- The tunnel-side skin of the port hull of a 1.7 m survey catamaran; three a year.
- Datum: y aft from mid-length; z up, waterline at 235.
- Lines: stem 14 mm wide, raked 17°, at y = -850 on deck (z = 380); straight for 100 mm at 14° a side, then 2,316 mm radius to the full 200 mm width; parallel to y = 150, then 7,000 mm radius to 5.5°.
- Bottom: z = 145 from y = -30 to 170, rising forward on a 3,300 mm radius to 9.5° and aft on 2,500 mm to 9°, then straight.
- Deck: a 2 mm deep groove above z = 374, outside the span y = -356 to 450.
- Tunnel roof: 4 mm thick, underside at z = 335, with tenons at y = -140 to 380, -530 to -470 and 630 to 690.
- Cross beams pass through above z = 339: 6 mm thick from y = -356 and 450, 9 mm from y = 841.
- A 4 mm cabin ledge lies under the deck from y = -256 to 440.
- A battery 255 mm long passes inboard over this skin, centred on y = 110.
- A lifting bar's socket has two 4 mm screws, 32 mm apart, round y = -785, z = 347.
- The end bays must breathe.

The lines curve one way only, so a flat sheet can be cut by laser and bent over a form. I take 4 mm plywood. At the 2,316 mm radius its faces strain 2/2,316 = 0.09 %, which it takes easily, and 90 mm of water presses on it with less than 1 kPa.

All joints are cut while the sheet is flat. Slots for the cross beams are 1.2 mm wider than the beams, because the skin meets them at a slant. The roof's tenons get 0.6 mm at each end for the same reason.

Amidships the top edge drops to z = 335 for 521 mm. That lets the battery pass and seats the long tenon. What remains is up to 190 mm high and still stands 100 mm above the waterline.

Two 6 mm breathers at y = -600 and 700 sit at z = 356.5, far above the water. The bar's screws get 4.5 mm holes.

CAD program (build123d, mm):

```python
"""Port inner side."""

import functools
import math
from build123d import *

def sin(angle):
    return math.sin(math.radians(angle))


def cos(angle):
    return math.cos(math.radians(angle))


def tan(angle):
    return math.tan(math.radians(angle))


CLEAR = {3: 3.4, 4: 4.5, 5: 5.5, 6: 6.6}  # clearance holes, ISO 273
BOW, STERN = -850, 850
KEEL, DRAFT = 145, 90
WATER = KEEL + DRAFT
DECK, TUNNEL = WATER + 145, WATER + 100  # top of the deck, underside of the tunnel roof
HULL_X, HULL_W = 345, 200  # centre line and width of a hull
STEM_W, STEM_RAKE = 14, 17
ENTRY, ENTRY_FLAT = 14, 100  # half angle of a bow, and its straight length
RUN_Y, RUN, RUN_R = 150, 5.5, 7000  # the sides close in toward the transom
FLAT_Y, FLAT_L = 70, 200  # flat middle of a bottom
FOREFOOT, FOREFOOT_R = 9.5, 3300  # rocker forward
BUTTOCK, BUTTOCK_R = 9, 2500  # rocker aft
SKIN, PANEL, TRANSOM_T = 4, 6, 9
HOUSING, HOUSING_PLAY = 2, 0.2  # rebates and grooves under the deck
FORE_FRAME_Y, AFT_FRAME_Y = -356, 450  # forward faces
ROOF_TENON = 60
ROOF_TENON_Y = (-500, 660)
MORTISE_PLAY = 0.6  # along the boat, where the skin slants
WELL_Y = (-140, 380)  # here the inner sides end at the tunnel roof, so that the packs pass
BREATHER_D, BREATHER_Y = 6, (-600, 700)  # the end bays breathe through the bridge to the cabin's vent, high above the water
DECK_UNDER, FLOOR = DECK - PANEL, TUNNEL + SKIN
SIDE_TOP = DECK_UNDER + HOUSING
TRANSOM_Y = STERN - TRANSOM_T
VOID_Z = (FLOOR + DECK_UNDER) / 2  # half way between tunnel roof and deck
ENTRY_R = ((HULL_W - STEM_W) / 2 - ENTRY_FLAT * sin(ENTRY)) / (1 - cos(ENTRY))
SHOULDER = ENTRY_FLAT * cos(ENTRY) + ENTRY_R * sin(ENTRY)  # from the stem, square to it, to the full width
STEM_PLANE = Plane((0, BOW, DECK), x_dir=(1, 0, 0), z_dir=(0, -sin(STEM_RAKE), cos(STEM_RAKE)))
BAR_Y = -785
BAR_Z = DECK - 33
BAR_EAR = 16
CABIN_NOSE_Y = -305
CABIN_VEE = 20
CABIN_FLANGE = 18
CABIN_SEAM = 5
LEDGE_LAP = 15
SEAM_TO = CABIN_FLANGE + CABIN_SEAM
LEDGE_TO = SEAM_TO + LEDGE_LAP


def facing(point, way, across=None):
    """A place whose z axis points that way."""
    return Plane(point, x_dir=across, z_dir=way).location


def half_width(y, z, inset=0):
    """Half the width of a hull, inset from its skin."""
    v = (y - BOW) * cos(STEM_RAKE) + (z - DECK) * sin(STEM_RAKE)
    if v < SHOULDER - (ENTRY_R - inset) * sin(ENTRY):
        return STEM_W / 2 + v * tan(ENTRY) - inset / cos(ENTRY)
    if v < SHOULDER:
        return HULL_W / 2 - ENTRY_R + math.sqrt((ENTRY_R - inset) ** 2 - (SHOULDER - v) ** 2)
    bent = min(max(y - RUN_Y, 0), (RUN_R - inset) * sin(RUN))
    return HULL_W / 2 - RUN_R + math.sqrt((RUN_R - inset) ** 2 - bent**2) - max(y - RUN_Y - bent, 0) * tan(RUN)


def bottom_z(y, inset=0):
    """Height of the bottom, inset from its skin."""
    angle, radius = (FOREFOOT, FOREFOOT_R) if y < FLAT_Y else (BUTTOCK, BUTTOCK_R)
    run = max(abs(y - FLAT_Y) - FLAT_L / 2, 0)
    bent = min(run, (radius - inset) * sin(angle))
    return KEEL + radius - math.sqrt((radius - inset) ** 2 - bent**2) + (run - bent) * tan(angle)


def skin_normal(y, z):
    """The outward normal of a hull's skin on its +x side."""
    v = (y - BOW) * cos(STEM_RAKE) + (z - DECK) * sin(STEM_RAKE)
    if v > SHOULDER:
        angle = min(RUN, math.degrees(math.asin(max(y - RUN_Y, 0) / RUN_R)))
        return Vector(cos(angle), sin(angle), 0)
    angle = min(ENTRY, math.degrees(math.asin((SHOULDER - v) / ENTRY_R)))
    return Vector(cos(angle), -sin(angle) * cos(STEM_RAKE), -sin(angle) * sin(STEM_RAKE))


def on_skin(y, z):
    """A point on that skin, and its normal."""
    return Vector(half_width(y, z), y, z), skin_normal(y, z)


@functools.cache
def profile():
    """A hull from the side, from its bottom to the top of its sides; it runs out at both ends."""
    fore, aft, first, last = FLAT_Y - FLAT_L / 2, FLAT_Y + FLAT_L / 2, BOW - PANEL, STERN
    a, b, c, d, e, f = ((y, bottom_z(y)) for y in (first, fore - FOREFOOT_R * sin(FOREFOOT), fore, aft, aft + BUTTOCK_R * sin(BUTTOCK), last))
    with BuildSketch() as side:
        with BuildLine():
            RadiusArc(b, c, -FOREFOOT_R)
            Line(c, d)
            RadiusArc(d, e, -BUTTOCK_R)
            Polyline(e, f, (last, SIDE_TOP), (first, SIDE_TOP), a, b)
        make_face()
    return side.sketch


def hull_room(side_view, from_stem=SKIN * sin(ENTRY)):
    """The room inside the side skins, within an outline seen from the side."""
    half, entry, run = HULL_W / 2 - SKIN, ENTRY_R - SKIN, RUN_R - SKIN
    stem = (STEM_W / 2 + from_stem * tan(ENTRY) - SKIN / cos(ENTRY), from_stem)
    bow_arc = (half - entry * (1 - cos(ENTRY)), SHOULDER - entry * sin(ENTRY))
    run_arc = (half - run * (1 - cos(RUN)), RUN_Y + run * sin(RUN))
    length = STERN - BOW
    with BuildPart() as room:
        with BuildSketch(STEM_PLANE):  # the bow's lines run parallel to the stem
            with BuildLine():
                Polyline((0, from_stem), stem, bow_arc)
                RadiusArc(bow_arc, (half, SHOULDER), -entry)
                Polyline((half, SHOULDER), (half, length), (0, length), (0, from_stem))
            make_face()
            mirror(about=Plane.YZ)
        extrude(amount=length / 2, both=True)
        with BuildSketch():
            with BuildLine():
                RadiusArc((half, RUN_Y), run_arc, -run)
                Polyline(run_arc, (half_width(STERN, DECK, SKIN), STERN), (0, STERN), (0, -length), (half, -length), (half, RUN_Y))
            make_face()
            mirror(about=Plane.YZ)
        extrude(amount=DECK, mode=Mode.INTERSECT)
        with BuildSketch(Plane.YZ):
            add(side_view)
        extrude(amount=HULL_W, both=True, mode=Mode.INTERSECT)
    return room.part


def span(y0, y1, z0, z1):
    """A rectangle between two stations and two heights."""
    return Face(Wire.make_polygon([(min(y0, y1), z0), (max(y0, y1), z0), (max(y0, y1), z1), (min(y0, y1), z1)]))


FRAMES = {"fore": (FORE_FRAME_Y, PANEL), "aft": (AFT_FRAME_Y, PANEL), "transom": (TRANSOM_Y, TRANSOM_T)}
BAR_SEAT, SKIN_NORMAL = on_skin(BAR_Y, BAR_Z)
BAR_SCREWS = [BAR_SEAT + STEM_PLANE.z_dir * k * BAR_EAR for k in (-1, 1)]
INNER_HOLES = [(p, SKIN_NORMAL, CLEAR[4]) for p in BAR_SCREWS] + [(*on_skin(y, VOID_Z), BREATHER_D) for y in BREATHER_Y]
LEDGE_Y = CABIN_NOSE_Y - LEDGE_TO / cos(CABIN_VEE) + (HULL_X - HULL_W / 2) * tan(CABIN_VEE) - MORTISE_PLAY  # where the cabin's ledge meets an inner side


@functools.cache
def side_face(inner):
    """The inside face of a side skin on the +x side of a hull."""
    with BuildSketch() as outline:
        add(profile())
        if inner:
            add(span(FORE_FRAME_Y, AFT_FRAME_Y, DECK_UNDER, DECK), mode=Mode.SUBTRACT)
            add(span(LEDGE_Y, AFT_FRAME_Y, DECK_UNDER - SKIN, DECK), mode=Mode.SUBTRACT)
            add(span(WELL_Y[0] - MORTISE_PLAY, WELL_Y[1] + MORTISE_PLAY, TUNNEL, DECK), mode=Mode.SUBTRACT)
            for y, t in FRAMES.values():  # halvings for the cross beams
                add(span(y - MORTISE_PLAY, y + t + MORTISE_PLAY, FLOOR, DECK), mode=Mode.SUBTRACT)
            for y in ROOF_TENON_Y:
                reach = ROOF_TENON / 2 + MORTISE_PLAY
                add(span(y - reach, y + reach, TUNNEL, FLOOR + HOUSING_PLAY), mode=Mode.SUBTRACT)
    room = hull_room(outline.sketch)
    return Shell([f for f in room.faces() if f.center().X > 0 and f.normal_at().X > 0.9])


inner = True
hand = -1

with BuildPart() as skin:
    add(Solid.thicken(side_face(inner), SKIN))
    for p, way, d in INNER_HOLES if inner else ():
        with Locations(facing(p, way)):
            Hole(d / 2, 2 * SKIN)
    if hand < 0:
        mirror(about=Plane.YZ, mode=Mode.REPLACE)

result = skin.part
```
